Please design the toothed pulley that drives the beam of a linear handling axis. A servo motor turns it from either end, through a coupling that expands in a 23 mm bore and reaches 32 mm deep.

All positions are along the axis, from the middle of the belt:

- Belt: 5M round-tooth, 5 mm pitch, 75 mm wide, wrapped half round. Its two runs leave parallel, 50.9 mm apart at the pitch line, which lies 0.57 mm outside the tooth tips.
- Flange rings: loose, 45.1 mm bore, from 38.5 to 43 mm on each side.
- Bearings: one 6009 on each side, from 43 to 59 mm.
- Motor: spigot reaches in to 64 mm on either side; the pulley must end inside that.

The belt pulls with 1,200 N of thrust at up to 5 m/s. Its two runs together load the bearings with up to 3,600 N, always toward the beam. The motor gives 35 N m, of which friction takes about 2. It works indoors at -10 to 60 °C, in cardboard dust. We build 1,000 a year.

Runs 50.9 mm apart make a pitch circle of π × 50.9 = 160 mm, which is 32 teeth. The torque is 1,200 N × 25.5 mm = 30.6 N m, about 33 with friction, so the motor suffices. Sixteen teeth are engaged, at 75 N each.

The pulley is turned from stainless 303, which cuts freely and needs no plating that would alter teeth or seats. The gaps are milled with the part indexed. They bottom at 45.5 mm diameter, just outside the journals, so they can run out at both ends. The tips are rounded to 0.4 mm to spare the belt's facing. The teeth are 77 mm long, 1 mm over the belt on each side.

The load stands still while the inner rings turn, so they would creep if loose. The journals are therefore ground to 45.01 mm for a press fit, with a run-out groove beside the teeth. From 20 down to -10 °C, however, stainless 303 shrinks about 7 µm more on this diameter than the rings' bearing steel. A journal at the low end of k5, 2 µm over 45 mm, can then be loose, so both inner rings must also be fitted with retaining compound. Around the coupling 11 mm of wall remains. Only the 32 mm at each end is bored to 23 mm; between them the hole stays at 22.

The model, in FreeCAD:

```python
"""Drive pulley."""

import math
import FreeCAD as App
import Part
from FreeCAD import Vector

EDGE = 0.5  # broken edges and lead-ins
RELIEF_W, RELIEF_DEEP = 2, 0.3  # run-out for the grinding wheel at a shoulder
BELT_PITCH = 5
BELT_LAND = 0.57
GROOVE_TOOTH = [(1.85, 0), (1.55, 1.05), (0, 2.16)]  # half a gap, from mouth to bottom: along, below the tooth tips
PULLEY_TEETH, TOOTH_TIP_R = 32, 0.4
FEED = PULLEY_TEETH * BELT_PITCH
PITCH_R = FEED / (2 * math.pi)
TIP_R = PITCH_R - BELT_LAND
HUB_D, HUB_BORE, PULLEY_L = 45, 23, 126
HUB_BORE_DEEP, HUB_CORE, TEETH_W = 32, 22, 77
JOURNAL_D = HUB_D + 0.01  # shaft seat 6009, k5
SIDES = (-1, 1)


def seat(d, depth, point, way):
    """A fitting bore with a lead-in."""
    bore = Part.makeCylinder(d / 2, depth, point, way)
    lead_in = Part.makeCone(d / 2 + EDGE, d / 2, EDGE, point, way)
    return bore.fuse(lead_in)


def tooth_points(form, place):
    """Five points round one tooth or gap; place(along, depth) lays them out."""
    return [place(-u, depth) for u, depth in form] + [place(u, depth) for u, depth in form[1::-1]]


def tooth_edges(points):
    """Flank, round tip and flank."""
    a, b, tip, c, d = points
    return [Part.makeLine(a, b), Part.Arc(b, tip, c).toShape(), Part.makeLine(c, d)]


def rim_point(angle, depth):
    """A point below the tooth tips, at an angle clockwise from +y."""
    r = TIP_R - depth
    return Vector(r * math.sin(angle), r * math.cos(angle), -TEETH_W / 2)


def pulley_gap(turn):
    """Five points round the gap at an angle clockwise from +y."""
    return tooth_points(GROOVE_TOOTH, lambda u, depth: rim_point(turn + u / PITCH_R, depth))


def toothed_rim():
    """32 gaps of the 5M form; the rounded tips spare the belt's facing."""
    step = 2 * math.pi / PULLEY_TEETH
    edges = []
    for i in range(PULLEY_TEETH):
        gap = pulley_gap(i * step)
        next_gap = pulley_gap((i + 1) % PULLEY_TEETH * step)
        edges += tooth_edges(gap)
        edges.append(Part.Arc(gap[-1], rim_point((i + 0.5) * step, 0), next_gap[0]).toShape())
    rim = Part.Face(Part.Wire(edges)).extrude(Vector(0, 0, TEETH_W))
    corners = [
        e for e in rim.Edges
        if abs(e.CenterOfMass.z) < 0.01 and math.hypot(e.CenterOfMass.x, e.CenterOfMass.y) > TIP_R - 0.01
    ]
    return rim.makeFillet(TOOTH_TIP_R, corners)


def relief(d, z):
    """The wheel's run-out in a ground seat of diameter d."""
    outer = Part.makeCylinder(d / 2 + EDGE, RELIEF_W, Vector(0, 0, z))
    return outer.cut(Part.makeCylinder(d / 2 - RELIEF_DEEP, RELIEF_W, Vector(0, 0, z)))


pulley = Part.makeCylinder(JOURNAL_D / 2, PULLEY_L, Vector(0, 0, -PULLEY_L / 2))
pulley = pulley.makeChamfer(EDGE, [e for e in pulley.Edges if isinstance(e.Curve, Part.Circle)])
for z in (-TEETH_W / 2 - RELIEF_W, TEETH_W / 2):
    pulley = pulley.cut(relief(HUB_D, z))
pulley = pulley.fuse(toothed_rim()).removeSplitter()
pulley = pulley.cut(Part.makeCylinder(HUB_CORE / 2, PULLEY_L, Vector(0, 0, -PULLEY_L / 2)))
for side in SIDES:
    # H7, for the motor's expanding coupling
    pulley = pulley.cut(seat(HUB_BORE, HUB_BORE_DEEP, Vector(0, 0, side * PULLEY_L / 2), Vector(0, 0, -side)))

result = pulley.removeSplitter()
Part.show(result)
```
